Inside a robot's aluminium forearm a long shaft carries the drive for the last axis from a wheel at the rear to a mitre gear at the wrist. Positions are in mm from the rear face of the wheel's hub.

- Wheel: bore 15 with a 5 mm keyway, 0 to 32. Solid metal begins 1 mm behind it.
- Surrounding tube: bore 17, 36 to 752, turning at another speed.
- Lip seal for a 15 mm shaft: 762 to 769. It turns with the tube, at up to about 2,100 rpm either way.
- Ball bearing, bore 15: 773 to 780. Its inner ring slides on.
- Shim ring, bore 15: 780 to 780.5, picked to set the gear's mesh. It passes the gear's thrust to the bearing.
- Mitre gear: bore 15 with a 5 mm keyway, 780.5 to 802. It must not move forward.
- A crossing shaft begins at 808.
- Peak torque 17 N m, reversing; about 2,500 rpm.
- The forearm warms by up to 40 K more than at assembly.
- 1,000 a year.

Whirling sets the diameter. Between hub and bearing 741 mm are free; a 15 mm steel bar on pinned ends has its first critical speed near 3,300 rpm, against about 2,500 in use. A 12 mm bar would come down to about 2,660. More than 15 would eat the 1 mm gap to the tube.

All seats are 15 mm, so I buy C45 bar ground to h6 and saw it to 802 mm. The ends are ground 0.04 under size, with tapered lead-ins. The bearing sits on the bar as bought. For the seal that won't do: when tube and shaft turn opposite ways, at 4,600 rpm between them, its lip rubs at about 3.6 m/s and wants a track of at least 45 HRC without grinding spirals, and such bar stays below about 30 HRC. So the stretch from 760 to 770 is induction-hardened to 50 HRC and plunge-ground, 0.04 under size like the ends.

Each end has a seat for a 5 mm key. Even if only a 12 mm circle counts there, 17 N m gives 50 MPa.

Two circlip grooves hold the shaft at the wrist, one behind the bearing and one ahead of the gear. The rear end has no stop: the aluminium grows about 0.3 mm more than the steel, and the shaft slides in the wheel on its key.

CAD program (CadQuery, mm):

```python
"""Twist shaft, along z toward the wrist. The rear face of the wheel's hub, from which the brief counts, is at z = 77."""

import math
import cadquery as cq

FOREARM_L = 1025
SLIP = 0.04  # off the diameter of a pilot or a sliding shaft
KEY_DEPTHS = {4: (4, 2.5), 5: (5, 3), 6: (6, 3.5), 8: (7, 4), 10: (8, 5)}  # width: height, depth in the shaft


def steps(start, *lands):
    """Lands (diameter, end) one after the other, as (d, z) points."""
    ends = [start, *(end for _, end in lands)]
    return [(d, z) for k, (d, _) in enumerate(lands) for z in ends[k:k + 2]]


def key_floor(shaft, width):
    return shaft / 2 - KEY_DEPTHS[width][1]


def centres(module, teeth_a, teeth_b):
    return module * (teeth_a + teeth_b) / 2


def mitre_point(module, teeth, face, height, inner=False):
    """(d, z) of a point on a tooth's end, so many modules above the pitch cone."""
    r = module * teeth / 2
    lift, shrink = height * module / math.sqrt(2), 1 - inner * face / (r * math.sqrt(2))
    return round(2 * (r + lift) * shrink, 2), round((r - lift) * shrink, 2)


PLATE_FACE = 84
TWIST_SHAFT_D = 15
CHEEK_MODULE, CHEEK_TEETH = 1.5, 44
IDLER = (-centres(CHEEK_MODULE, CHEEK_TEETH, CHEEK_TEETH), 0)
ROOT = (2 * IDLER[0], 0)  # the cross shaft at the wrist's root
APEX = FOREARM_L + ROOT[0]
MITRE_ADDENDUM = 0.8
SMALL_MITRE = (2.5, 16, 7)  # module, teeth, face; apex at the origin, body along +z
PINION_BACK = 36
TOE = mitre_point(*SMALL_MITRE, MITRE_ADDENDUM, True)[1]
TWIST_SHAFT_X = (PLATE_FACE - 4, APEX - 11)
SEAL_TRACK_X = (APEX - 56, APEX - 46)  # under the lip seal: induction-hardened to 50 HRC and plunge-ground
CLIP_GROOVE_D, CLIP_T = 14.3, 1  # DIN 471; the groove is 0.1 wider than the ring
SHAFT_CLIPS_X = (APEX - PINION_BACK - 7 - CLIP_T, APEX - TOE)  # behind the bearing, and before the pinion
TWIST_SHAFT = [
    (TWIST_SHAFT_D - 0.9, TWIST_SHAFT_X[0]),
    *steps(
        TWIST_SHAFT_X[0] + 2,
        (TWIST_SHAFT_D - SLIP, 112),
        (TWIST_SHAFT_D, SEAL_TRACK_X[0]),
        (TWIST_SHAFT_D - SLIP, SEAL_TRACK_X[1]),
        (TWIST_SHAFT_D, APEX - PINION_BACK),
        (TWIST_SHAFT_D - SLIP, TWIST_SHAFT_X[1] - 0.5),
    ),
    (TWIST_SHAFT_D - 0.9, TWIST_SHAFT_X[1]),
]
SHAFT_KEYS = [(TWIST_SHAFT_D, 5, 25, 97), (TWIST_SHAFT_D, 5, 20, APEX - 25)]  # shaft, width, length, middle; round-ended feather keys, on the +x side


def key_seat(shaft, width, length, middle):
    """The pocket for a key in its shaft."""
    floor = key_floor(shaft, width)
    return (
        cq.Workplane("YZ", origin=(floor, 0, middle))
        .slot2D(length, width, 90)
        .extrude(shaft / 2 + 0.5 - floor)
    )


result = (
    cq.Workplane("XZ")
    .polyline([(0, TWIST_SHAFT_X[0]), *((d / 2, z) for d, z in TWIST_SHAFT), (0, TWIST_SHAFT_X[1])])
    .close()
    .revolve(360, (0, 0, 0), (0, 1, 0))
)

for x, play in zip(SHAFT_CLIPS_X, (0.1, 0)):
    groove = (
        cq.Workplane("XY", origin=(0, 0, x - play))
        .circle(CLIP_GROOVE_D / 2 + 4)
        .circle(CLIP_GROOVE_D / 2)
        .extrude(CLIP_T + 0.1)
    )
    result = result.cut(groove)

for key in SHAFT_KEYS:
    result = result.cut(key_seat(*key))
```
